A gear pump 30 mm square supplies a model loader with about 50 mm³ of oil a turn at 3 MPa and 3,000 rpm, and this is the gear on its motor shaft. The shaft is 3 mm with a flat 1.0 mm from its axis; an equal bronze gear turns 8.5 mm away, and both run in a brass chamber with 9.56 mm bores, 2.00 mm deep, whose floor and cover face are each held to 0.01 mm. It transmits about 0.04 N m in clean oil, the shaft cannot be relied on to place it endways, and 200 are needed a year.

Two equal gears 8.5 mm apart in 9.56 mm bores call for module 0.5 and 17 teeth: 8.5 mm on the pitch circle, 9.5 mm outside, 0.03 mm from the wall. Seventeen is also the fewest standard teeth without undercut.

The width decides whether it pumps, since what leaks past the faces grows with the cube of the end play. One width of 1.96 ± 0.01 mm for every chamber, from 1.98 to 2.02 mm deep, would leave a play between 0.01 and 0.07 mm, and miss the 50 mm³ at 3 MPa. At the loosest, each of the two gears' four faces would have a gap of 0.035 mm. With a leak path about as wide as it is long, and ISO VG 22 oil at 40 °C (0.019 Pa s), roughly 4 × 0.035³ × 3 / (12 × 1.9 × 10⁻⁸) = 2,260 mm³/s would slip back, or 45 of the 52 mm³ swept each turn; even the mean play of 0.04 mm would lose 8 mm³.

Both faces are therefore ground after hobbing, to a width 0.015 mm less than the measured depth of the gear's own chamber, within 0.005 mm: 1.985 mm where the chamber is 2.00 mm deep. The bronze gear's designer is asked for the same, and the two gears stay with their chamber. They sweep 2π × 8.5 × 0.5 × 1.985 = 53 mm³ a turn. Nothing holds them midway, and a gear that lies against floor or cover has all its play on the other face. At the loosest, 0.02 mm, the two gears lose 2 × 0.02³ × 3 / (12 × 1.9 × 10⁻⁸) = 210 mm³/s, or 4 mm³ a turn, which leaves about 49 mm³.

The D-shaped bore is broached to 3.02 mm, or up to 0.01 mm less, with its flat at 1.01 mm. This lets the gear float on the shaft and find its own place between floor and cover. Sideways it must stay close: 0.01 mm in the bore and 0.015 mm of the shaft in its 3.03 mm hole let the oil push the gear 0.025 mm toward the inlet, and the wall is only 0.03 mm away. A 3.06 mm bore would let it move 0.045 mm, and the teeth would rub. Free-cutting steel hobs cleanly, runs well against bronze and is ample for 0.04 N m.

The part in CadQuery (millimetres):

```python
"""Pump drive gear."""

import math
import cadquery as cq

SIDES = (-1, 1)


def polar(origin, length, angle):
    """The point at that distance and angle from another."""
    return origin[0] + length * math.cos(math.radians(angle)), origin[1] + length * math.sin(math.radians(angle))


PUMP_MODULE = 0.5
PUMP_TEETH = 17
PUMP_GEAR = 2
PUMP_END_PLAY = 0.015  # both gears are ground so much narrower than the measured depth of their own chamber
GEAR_WIDTH = PUMP_GEAR - PUMP_END_PLAY
PUMP_BORE, PUMP_FLAT = 3.02, 1.01  # the drive gear floats on the motor's flatted shaft; a wider bore would let its teeth reach the wall


def involute_teeth(module, teeth, backlash, steps=4):
    """One tooth's flank as (radius, half angle in degrees), from root to tip."""
    pitch = module * teeth / 2
    base, root, tip = pitch * math.cos(math.radians(20)), pitch - 1.25 * module, pitch + module
    roll = lambda r: math.tan(a := math.acos(min(base / r, 1))) - a
    start = max(base, root)
    radii = [root] * (root < base) + [start + (tip - start) * k / (steps - 1) for k in range(steps)]
    return [(r, math.degrees((math.pi * module / 2 - backlash) / (2 * pitch) + roll(pitch) - roll(r))) for r in radii]


hole = PUMP_BORE
flat = PUMP_FLAT
flat_end = math.sqrt((hole / 2) ** 2 - flat**2)

flank = involute_teeth(PUMP_MODULE, PUMP_TEETH, 0.06)
teeth = [
    polar((0, 0), r, 360 * k / PUMP_TEETH + way * angle)
    for k in range(PUMP_TEETH)
    for way in SIDES
    for r, angle in flank[::-way]
]

bore = (
    cq.Workplane("XY")
    .moveTo(flat, flat_end)
    .threePointArc((-hole / 2, 0), (flat, -flat_end))
    .close()
    .extrude(GEAR_WIDTH)
)

result = cq.Workplane("XY").polyline(teeth).close().extrude(GEAR_WIDTH).cut(bore)
```
